Between a radiometer's lens and its long shade tube we need a cover that holds the tube in line and comes off with a hex key, so the lens can be cleaned. The lens cell, 32 mm across, stands 33 mm out of the barrel's end plate. The shade tube is 30 mm across, and its near end lies 42 mm from that plate. Its far end, at 256 mm, may be pushed sideways with 100 N. Light needs 15 mm clear, and the inside must not shine. A neighbouring sensor leaves 25 mm radius round the light path. Rain and sun; 40 a year.

Two round parts have to be joined in line, so the cover is a turned sleeve with a bore from each end. It is 6061, black anodised so that its inside reflects little.

The lower bore, 32.06 mm, slides over the cell for its full 33 mm. The upper one, 30.1 mm, takes 23 mm of the shade tube. Between them a 22 mm bore leaves a shoulder at 42 mm on which the tube stands, and passes the light with room to spare.

The outside is 40 mm, inside the 25 mm radius. Just above the cell a sideways push bends it with 100 × 0.222 = 22 N·m. Even the thinner 40/32 section has 3,690 mm³, so the stress is 6 MPa. The walls, 4 and 5 mm, are there for the threads: two M3 set screws grip the cell, and a third M3 holds the tube. Loosening the lower two takes off sleeve and shade together.

The model, in FreeCAD:

```python
"""Sleeve. The lens cover: it comes off with a hex key, and the collimator with it."""

import FreeCAD as App
import Part
from FreeCAD import Vector

SLEEVE_D, SLEEVE_L, SLEEVE_SEAT, CELL_D, CELL_L = 40, 65, 42, 32, 33
COLLIMATOR_D = 30


def section(*corners):
    """Half section of a turned piece, from corners (diameter, z) or (diameter, z, chamfer)."""
    plain_corners, points = [Vector(c[0] / 2, 0, c[1]) for c in corners], []
    for k, (corner, at) in enumerate(zip(corners, plain_corners)):
        beside = (plain_corners[k - 1], plain_corners[(k + 1) % len(corners)])
        points += [at + (other - at).normalize() * corner[2] for other in beside] if len(corner) > 2 else [at]
    return Part.Face(Part.makePolygon(points + points[:1]))


def radial(diameter, z, angles, d, depth):
    """Holes of diameter d, drilled inwards from the outside of a turned piece."""
    hole = Part.makeCylinder(d / 2, depth + 1, Vector(diameter / 2 + 1, 0, z), Vector(-1, 0, 0))
    return [hole.rotated(Vector(0, 0, 0), Vector(0, 0, 1), a) for a in angles]


SLEEVE_SET_SCREWS = radial(SLEEVE_D, 7, (-55, 55), 3, 5.2)
SLEEVE_SCREW = radial(SLEEVE_D, 56, (-10,), 3, 5.2)
SLEEVE_HOLES = SLEEVE_SET_SCREWS + SLEEVE_SCREW

profile = section((CELL_D + 0.06, 0, 0.4), (SLEEVE_D, 0, 0.3), (SLEEVE_D, SLEEVE_L, 0.8),
                  (COLLIMATOR_D + 0.1, SLEEVE_L, 0.4), (COLLIMATOR_D + 0.1, SLEEVE_SEAT),
                  (22, SLEEVE_SEAT), (22, CELL_L + 1), (CELL_D + 0.06, CELL_L + 1))
sleeve = profile.revolve(Vector(0, 0, 0), Vector(0, 0, 1), 360)
for hole in SLEEVE_HOLES:
    sleeve = sleeve.cut(hole)

result = sleeve
Part.show(result)
```
